The trigger of a surgical tool is read through the closed wall of its grip by a magnetic sensor in the cable way. This part holds that sensor in place. Datum: the cable way's axis and a step S in its bore, looking up the grip.

- Above S the bore is 12 mm; below S it is 14 mm for 2.5 mm, and wider beyond.
- The cable's fitting ends 3 mm below S and can shut this part in. No other fastening is wanted inside.
- Sensor: a barrel 4 mm across and 6 mm long, parallel to the way, 4.9 mm forward of its axis, with its middle 7.5 mm above S. The bore's wall has a matching bed.
- Two cable bundles, 3 and 3.7 mm thick, pass through.
- The sensor must always face the trigger.
- Steam heat at 134 °C. 600 a year.

Trapping does the fastening here. A flange 13.8 mm across and 2.9 mm thick sits under the step, and the cable's fitting closes it in with 0.1 mm to spare. The sleeve above is 11.9 mm across, an easy fit in the way, and 10.5 mm long, so its top is level with the sensor's.

The sensor's pocket is 4.05 mm across and 6 mm deep, cut from the top at 4.9 mm off the axis. There it breaks out through the sleeve's side. The sensor therefore stands out by about 1 mm into the bed in the wall. That brings it close to the trigger and also keeps the carrier from turning, with no key or screw. The barrel itself is round and could still turn in its pocket, so it is glued in on the bench, with its sensing side facing forward. The pocket's extra 0.05 mm is for the glue.

A 7.6 mm bore runs right through. The two bundles side by side need 6.7 mm. The sensor's back reaches 0.9 mm into this bore, and the bundles pass behind it.

PPSU is non-magnetic, insulates and stands the heat. The part is turned on the bar, and only the pocket is milled.

The model, in FreeCAD:

```python
"""Sensor carrier. The leads pass through it. The sensor stands out of its pocket into the bed in the grip's wall, and so keeps it from turning.

The origin is on the way's axis in the flange's lower face, 2.9 mm below S. X points up the grip, and Z forward to the trigger."""

import FreeCAD as App
import Part
from FreeCAD import Vector

EDGE = 0.3  # lead-in chamfer
GRIP_BORE = dict(pilot=(4.5, 16), thread=(6.5, 15), run_out=(2.5, 14), way=(45.5, 12))  # M15 x 1
SENSOR_D = 4
SENSOR_LENGTH = 6
GLUE_GAP = 0.05
SENSOR_FRONT = -4.9
CARRIER_PLAY = 0.1
CARRIER_OUTSIDE, CARRIER_INSIDE = dict(flange=(2.9, 13.8), sleeve=(10.5, GRIP_BORE["way"][1] - CARRIER_PLAY)), dict(bore=(13.4, 7.6))

flange_end = CARRIER_OUTSIDE["flange"][0]
length = CARRIER_INSIDE["bore"][0]
flange_r = CARRIER_OUTSIDE["flange"][1] / 2
sleeve_r = CARRIER_OUTSIDE["sleeve"][1] / 2
bore_r = CARRIER_INSIDE["bore"][1] / 2

# The half section of a round piece along X, with a chamfer at each end
half_section = [
    (0, flange_r - EDGE),
    (EDGE, flange_r),
    (flange_end, flange_r),
    (flange_end, sleeve_r),
    (length - EDGE, sleeve_r),
    (length, sleeve_r - EDGE),
    (length, bore_r + EDGE),
    (length - EDGE, bore_r),
    (EDGE, bore_r),
    (0, bore_r + EDGE),
]
points = [Vector(x, 0, r) for x, r in half_section]
profile = Part.Face(Part.makePolygon(points + points[:1]))
carrier = profile.revolve(Vector(0, 0, 0), Vector(1, 0, 0), 360)

pocket = Part.makeCylinder((SENSOR_D + GLUE_GAP) / 2, SENSOR_LENGTH, Vector(length, 0, -SENSOR_FRONT), Vector(-1, 0, 0))
carrier = carrier.cut(pocket).removeSplitter()

result = carrier
Part.show(result)
```
